Keeps water out of a throttle's gear case, under a plastic cover on an aluminium housing.

- Groove in the cover: 2.4 mm wide, 2 mm deep. The cover's rim closes down fully on the housing's flat face.
- The groove's middle line is an arc of 29.5 mm radius about the shaft. It runs into a squarer end, 51 mm high with 11.5 mm corners, whose far side is 75 mm from the shaft. Hollow fillets of 10 mm radius join the arc to the straight sides, and the far side falls back by 1° from its middle to each corner.
- Squeeze: 15 to 30% of the free height.
- The cover is handled and fitted groove down, so the seal must stay in by itself.
- IP67, −40 to 140 °C, for the life of a car.
- 300,000 a year.

Silicone stays elastic over the whole temperature range, and moulding it to the groove's own path avoids a joint and any stretch at the corners.

The section is 1.6 mm wide and 2.5 mm high. Closed down to the groove's 2 mm it is squeezed by 0.5 / 2.5 = 20%. Its area is about 3.8 mm² in a groove of 4.8, so it has room to bulge sideways. All four edges are rounded to 0.5 mm.

So narrow a ring would fall out of the groove when the cover is turned over. Fourteen nubs spread round the path hold it. They are 2.7 mm across, so each presses into both walls by 0.15 mm. They stand at half height, between 0.85 and 1.95 mm, and leave the two sealing faces smooth. The mould parts halfway up, which keeps its flash off those faces too.

The model, in FreeCAD:

```python
"""Cover seal."""

from math import atan2, cos, degrees, radians, sin, sqrt, tan
import FreeCAD as App
import Part
from FreeCAD import Vector

DRAFT = 1
CASE = (29.5, 25.5, 75)
CORNER_Y = 14
SEAL_W = 1.6
SEAL_H = 2.5
NUB_W = 2.7
NUBS = 14


def slope(angle):
    return tan(radians(angle))


def line(start, end):
    return Part.LineSegment(start, end).toShape()


def arc(start, end, center):
    """The shorter arc from start to end about center."""
    middle = (start - center) + (end - center)
    middle.normalize()
    return Part.Arc(start, center + middle * (start - center).Length, end).toShape()


def outline(size, grow=0):
    """The gear case seen from the cover: a round end about the shaft, a square one about the motor."""
    radius, half, end = (s + grow for s in size)
    x, r = end - half * slope(DRAFT), half - CORNER_Y

    # the hollow fillets between the round end and the straight sides
    neck_r = 10 - grow
    neck_x = sqrt((radius + neck_r) ** 2 - (half + neck_r) ** 2)
    share = radius / (radius + neck_r)
    round_x, round_y = neck_x * share, (half + neck_r) * share

    # the rounded corners of the square end
    setback = r * slope((90 - DRAFT) / 2)
    side_x = x - setback
    end_x = x + setback * sin(radians(DRAFT))
    end_y = half - setback * cos(radians(DRAFT))

    return [
        Part.Arc(
            Vector(round_x, round_y, 0), Vector(-radius, 0, 0), Vector(round_x, -round_y, 0)
        ).toShape(),
        arc(
            Vector(round_x, -round_y, 0),
            Vector(neck_x, -half, 0),
            Vector(neck_x, -half - neck_r, 0),
        ),
        line(Vector(neck_x, -half, 0), Vector(side_x, -half, 0)),
        arc(Vector(side_x, -half, 0), Vector(end_x, -end_y, 0), Vector(side_x, -CORNER_Y, 0)),
        line(Vector(end_x, -end_y, 0), Vector(end, 0, 0)),
        line(Vector(end, 0, 0), Vector(end_x, end_y, 0)),
        arc(Vector(end_x, end_y, 0), Vector(side_x, half, 0), Vector(side_x, CORNER_Y, 0)),
        line(Vector(side_x, half, 0), Vector(neck_x, half, 0)),
        arc(
            Vector(neck_x, half, 0),
            Vector(round_x, round_y, 0),
            Vector(neck_x, half + neck_r, 0),
        ),
    ]


def extruded(edges, height):
    return Part.Face(Part.Wire(edges)).extrude(Vector(0, 0, height))


def slot(length, width):
    """Edges of a slot along Y, centred on the origin."""
    r, y = width / 2, (length - width) / 2
    return [
        line(Vector(r, -y, 0), Vector(r, y, 0)),
        Part.Arc(Vector(r, y, 0), Vector(0, y + r, 0), Vector(-r, y, 0)).toShape(),
        line(Vector(-r, y, 0), Vector(-r, -y, 0)),
        Part.Arc(Vector(-r, -y, 0), Vector(0, -y - r, 0), Vector(r, -y, 0)).toShape(),
    ]


seal = extruded(outline(CASE, SEAL_W / 2), SEAL_H).cut(
    extruded(outline(CASE, -SEAL_W / 2), SEAL_H)
)
seal = seal.makeFillet(0.5, [e for e in seal.Edges if e.BoundBox.ZLength < 0.1])

track = outline(CASE)
track_length = sum(edge.Length for edge in track)
nub = extruded(slot(NUB_W, 1.2), 1.1)
nubs = []
for t in [(n + 0.5) / NUBS for n in range(NUBS)]:  # nubs grip the groove's walls
    distance = t * track_length
    for edge in track:
        if distance <= edge.Length:
            break
        distance -= edge.Length
    param = edge.getParameterByLength(distance)
    origin = edge.valueAt(param) + Vector(0, 0, SEAL_H / 2 - 0.4)
    tangent = edge.tangentAt(param)
    angle = degrees(atan2(tangent.y, tangent.x))
    nubs.append(nub.rotated(Vector(0, 0, 0), Vector(0, 0, 1), angle).translated(origin))

result = seal.multiFuse(nubs).removeSplitter()
Part.show(result)
```
